Where a drone's landing leg meets its crossbar, two half-shells grip both tubes; design the half that receives the screws. Take the crossing of the tube axes as datum, x along the crossbar and z up: the 25.4 mm leg runs through, its top leaning 7 degrees toward the crossbar, and the 17.46 mm crossbar starts about 14 mm from the datum, while the opposing half closes on the plane of both axes and brings two 4.2 mm tapping screws at (21, 17) and (25, −17), their heads seated 6 mm beyond that plane and 16 mm long. A hard landing pulls the crossbar outward with up to 180 N, the joint is splashed with mud and crop chemicals, and 200,000 are needed a year.

Glass-filled nylon, injection moulded, gives both tube seats and the screw bosses in one shot, and it will not corrode against coated aluminium tube. The mould parts on the joint face.

The shell is about 2.5 mm thick round each tube. It holds 54 mm of the leg and reaches 52 mm along the crossbar, so some 38 mm of bar is gripped. The joint face stands back 0.3 mm from the axes; with the same on the other half, a 0.6 mm gap lets the screws clamp the tubes before the faces meet.

The screws straddle the crossbar, which is the tube that can slide out. At a friction of 0.2 on two sides, 180 N needs 450 N of clamping. A 5.7 mm flange joins the barrels, and 8.4 mm bosses rise to 12.2 mm. Their 3.4 mm pilots end blind at 10.7 mm, which leaves room for the screw's tip, 10 mm beyond the plane of the axes.

The part in CadQuery (millimetres):

```python
"""Tee body."""

import math
import cadquery as cq

LEG_D = 25.4
LEG_LEAN = 7
CROSSBAR_D = 17.462
TEE_SCREWS, TEE_T, TEE_BOSS, TEE_HALF, TEE_REACH = [(21, 17), (25, -17)], 6, 12.2, 27, 52

hole = 3.4

# The ZX workplane faces +Y and takes its points as (z, x)
screws = [(z, x) for x, z in TEE_SCREWS]

leg = (
    cq.Workplane("XZ")
    .polyline([
        (0, TEE_HALF + 0.5),
        (LEG_D / 2 + 2.5, TEE_HALF),
        (LEG_D / 2 + 2.5, -TEE_HALF),
        (0, -TEE_HALF - 0.5),
    ])
    .close()
    .revolve(360, (0, 0), (0, 1))
    .rotate((0, 0, 0), (0, 1, 0), LEG_LEAN)
)

crossbar = (
    cq.Workplane("XY")
    .polyline([
        (0, 0),
        (TEE_REACH + 0.2, 0),
        (TEE_REACH, CROSSBAR_D / 2 + 2.5),
        (0, CROSSBAR_D / 2 + 2.5),
    ])
    .close()
    .revolve(360, (0, 0), (1, 0))
)

flange_outline = cq.Wire.makePolygon(
    [cq.Vector(z, x, 0) for z, x in [(25, 8), (24, 25), (6, 38), (-6, 40), (-24, 29), (-25, 4)]],
    close=True,
)
flange_corners = [v for v in flange_outline.Vertices() if round(abs(v.X)) == 24]
flange = (
    cq.Workplane("ZX")
    .placeSketch(cq.Sketch().face(flange_outline.fillet2D(5, flange_corners)))
    .extrude(TEE_T, taper=2)
)

leg_bore = (
    cq.Workplane("XY")
    .circle((LEG_D + 0.1) / 2)
    .extrude(40, both=True)
    .rotate((0, 0, 0), (0, 1, 0), LEG_LEAN)
)
crossbar_bore = cq.Workplane("YZ").circle(CROSSBAR_D / 2).extrude(60)
other_half = (
    cq.Workplane("XY")
    .box(140, 30.3, 100, centered=(True, False, True))
    .translate((0, -30, 0))
)

# Screw bosses, 8.4 across at the top
boss_length = TEE_BOSS - (TEE_T - 1)
bosses = (
    cq.Workplane("ZX", origin=(0, TEE_T - 1, 0))
    .pushPoints(screws)
    .circle(8.4 / 2 + boss_length * math.tan(math.radians(1)))
    .extrude(boss_length, taper=1)
)
screw_holes = (
    cq.Workplane("ZX")
    .pushPoints(screws)
    .circle(hole / 2)
    .extrude(TEE_BOSS - 1.5, taper=0.6)
)

result = (
    leg.union(crossbar)
    .union(flange)
    .cut(leg_bore)
    .cut(crossbar_bore)
    .cut(other_half)
    .union(bosses)
    .cut(screw_holes)
)
```
